Between a shower door's post and the upright fixed beside it, this 1,830 mm piece takes up the error of a crooked wall; two go into each enclosure, so 20,000 a year. From the post's face and the frame's front, the post offers a 3 mm web, a front flange that ends at 50 mm, a 2 mm groove behind that flange from 39.75 to 45.75 mm, a 1.5 mm rib at 90 mm from the front that reaches 8 mm back, and 7.5 mm screw holes at 67 mm from the front, for 6.3 x 25 mm tapping screws whose heads bear on the post's face in the opening; the fixed upright is a channel 78.5 mm across, from 2 to 80.5 mm behind the front, with its leg tips about 75 mm from the post's face. It must slide at least 10 mm either way, lock from the shower side, hold the post firmly and stand daily spray.

One side has to slide and the other has to clamp, and both features run lengthwise. That makes it an extrusion: aluminium 6063-T6, sawn, drilled and anodised.

Two legs 79 mm apart inside slide over the 78.5 mm channel. Three 3.8 mm holes in the inner leg, 110 mm from the post's face, guide self-drilling screws that lock any setting.

Toward the post, a tongue enters the groove and a fork on a slanted arm takes the rib with 0.7 mm of play a side. Between them lies a 6 mm slot with 3 mm jaws, which bear on the post's web. Its teeth have the 1.8 mm pitch of a 6.3 mm tapping screw and are offset by half a pitch from jaw to jaw, so the screw threads in at any height and nothing needs tapping. A cross wall behind the screw's tip ties the jaws, which would otherwise spread.

The model, in FreeCAD:

```python
"""Expander."""

import math

import FreeCAD as App
import Part
from FreeCAD import Vector

HEIGHT = 1830
WALL, WEB, PLAY = 1.5, 3, 0.5  # profile wall; post web and slot jaws; sliding play
HALF = WALL / 2
TIP_BEAD_R = 2
CORNER_R = 0.4
FIX_PITCH = 787  # three screws up every joint
FIX_Z = (-FIX_PITCH, 0, FIX_PITCH)
LOCK_CLEAR_D = 3.8
DEPTH = 82
POST_W = 50
HOOK_X = 39
RIB_Y = 90
RIB_L = 5
RIB_PLAY = 0.7  # on each side of the rib in the expander's fork
EXPANDER_L, EXPANDER_LOCK, NECK_X, ARM_RUN = 123, 110, 48, 20
SLOT_Y, SLOT_NOSE = 67, 4
SLOT_W, TOOTH_X, TOOTH_H, TOOTH_PITCH, TEETH = 6, 5, 0.6, 1.8, 12  # to thread ST6.3 of ISO 1478, core 4.9
SLOT_FLOOR = 30  # a cross wall behind the screw's tip ties the jaws together
TIP_X = EXPANDER_L - 2 * TIP_BEAD_R  # where the beaded tips of the flanges begin


def foot(x, y):
    """A point at the foot of the profile."""
    return Vector(x, y, -HEIGHT / 2)


def extruded(wire):
    return Part.Face(wire).extrude(Vector(0, 0, HEIGHT))


def outline(*curves):
    return Part.Wire([curve.toShape() for curve in curves])


def wall(*points, t=WALL):
    """A bent profile wall with round tips along its centre line."""
    return extruded(Part.makePolygon([foot(x, y) for x, y in points]).makeOffset2D(t / 2))


def straight_wall(start, end, t=WALL):
    """A straight profile wall with round tips."""
    start, end = foot(*start), foot(*end)
    along = (end - start).normalize() * (t / 2)
    side = Vector(-along.y, along.x, 0)
    return extruded(
        outline(
            Part.LineSegment(start + side, end + side),
            Part.Arc(end + side, end + along, end - side),
            Part.LineSegment(end - side, start - side),
            Part.Arc(start - side, start - along, start + side),
        )
    )


def beaded_tip():
    """The tip of the lower flange, with the outer corner at its bead rounded."""
    tip, bead = foot(EXPANDER_L, HALF), foot(EXPANDER_L, -HALF)
    tip_reach, bead_reach = HALF + CORNER_R, TIP_BEAD_R + CORNER_R
    rise = (bead_reach**2 - tip_reach**2 + WALL**2) / (2 * WALL)
    corner = bead + Vector(math.sqrt(bead_reach**2 - rise**2), rise, 0)

    top = foot(EXPANDER_L, WALL)
    on_tip = tip + (corner - tip) * (HALF / tip_reach)
    on_bead = bead + (corner - bead) * (TIP_BEAD_R / bead_reach)
    root = foot(EXPANDER_L - math.sqrt(TIP_BEAD_R**2 - HALF**2), 0)
    tip_middle = tip + ((top - tip) + (on_tip - tip)).normalize() * HALF
    corner_middle = corner + ((on_tip - corner) + (on_bead - corner)).normalize() * CORNER_R
    return extruded(
        outline(
            Part.LineSegment(foot(TIP_X, 0), foot(TIP_X, WALL)),
            Part.LineSegment(foot(TIP_X, WALL), top),
            Part.Arc(top, tip_middle, on_tip),
            Part.Arc(on_tip, corner_middle, on_bead),
            Part.Arc(on_bead, bead - Vector(0, TIP_BEAD_R, 0), root),
            Part.LineSegment(root, foot(TIP_X, 0)),
        )
    )


def eased(section):
    """The profile with its sharp corners rounded, as its die needs."""

    def sharp(edge):
        if abs(edge.Length - HEIGHT) > 1e-3:
            return False
        at = edge.Vertexes[0].Point
        first, second = [
            face.normalAt(*face.Surface.parameter(at))
            for face in section.ancestorsOfType(edge, Part.Face)
        ]
        return first.cross(second).Length > 0.2

    return section.makeFillet(CORNER_R, [edge for edge in section.Edges if sharp(edge)])


def expander_profile():
    web, tongue = POST_W + PLAY + HALF, WALL + HALF
    jaw = SLOT_W / 2 + WEB / 2
    fork, prong = WEB + RIB_L + RIB_PLAY + HALF, WALL + RIB_PLAY

    # Screw slot, whose jaws bear on the post
    slot = wall(
        (0, SLOT_Y - jaw),
        (web, SLOT_Y - jaw),
        (web + SLOT_NOSE, SLOT_Y),
        (web, SLOT_Y + jaw),
        (0, SLOT_Y + jaw),
        t=WEB,
    ).cut(Part.makeBox(2 * WEB, 4 * DEPTH, 2 * HEIGHT, Vector(-WEB, -2 * DEPTH, -HEIGHT)))

    section = slot.multiFuse(
        [
            wall((EXPANDER_L, HALF), (web, HALF), (web, SLOT_Y - jaw)),
            wall((EXPANDER_L, DEPTH - HALF), (NECK_X, DEPTH - HALF), (NECK_X, SLOT_Y + jaw)),
            straight_wall((web - HALF / 2, tongue), (HOOK_X + WALL, tongue)),
            straight_wall((SLOT_FLOOR, SLOT_Y - jaw), (SLOT_FLOOR, SLOT_Y + jaw)),
            # Slanted arm, whose fork takes the post's rib
            straight_wall((fork, RIB_Y + prong), (fork + ARM_RUN, SLOT_Y + jaw)),
            wall(
                (WEB + HALF, RIB_Y - prong),
                (fork, RIB_Y - prong),
                (fork, RIB_Y + prong),
                (WEB + HALF, RIB_Y + prong),
            ),
        ]
    )

    # Beaded tips in place of the plain ends of both flanges
    section = section.cut(Part.makeBox(DEPTH, 4 * DEPTH, 2 * HEIGHT, Vector(TIP_X, -2 * DEPTH, -HEIGHT)))
    lower_tip = beaded_tip()
    upper_tip = lower_tip.mirror(Vector(0, DEPTH / 2, 0), Vector(0, 1, 0))
    section = section.multiFuse([lower_tip, upper_tip]).removeSplitter()

    # The teeth of one jaw lie half a pitch behind those of the other
    tooth_points = [
        (x + i * TOOTH_PITCH, y)
        for x, y in (
            (TOOTH_X, SLOT_Y - SLOT_W / 2),
            (TOOTH_X + TOOTH_PITCH / 2, SLOT_Y + SLOT_W / 2),
        )
        for i in range(TEETH)
    ]
    teeth = [
        extruded(
            Part.makePolygon(
                [
                    foot(x + TOOTH_H, y),
                    foot(x, y + TOOTH_H),
                    foot(x - TOOTH_H, y),
                    foot(x, y - TOOTH_H),
                    foot(x + TOOTH_H, y),
                ]
            )
        )
        for x, y in tooth_points
    ]
    return eased(section).multiFuse(teeth).removeSplitter()


lock_holes = Part.makeCompound(
    [
        Part.makeCylinder(LOCK_CLEAR_D / 2, WALL, Vector(EXPANDER_LOCK, DEPTH, z), Vector(0, -1, 0))
        for z in FIX_Z
    ]
)

result = expander_profile().cut(lock_holes)
Part.show(result)
```
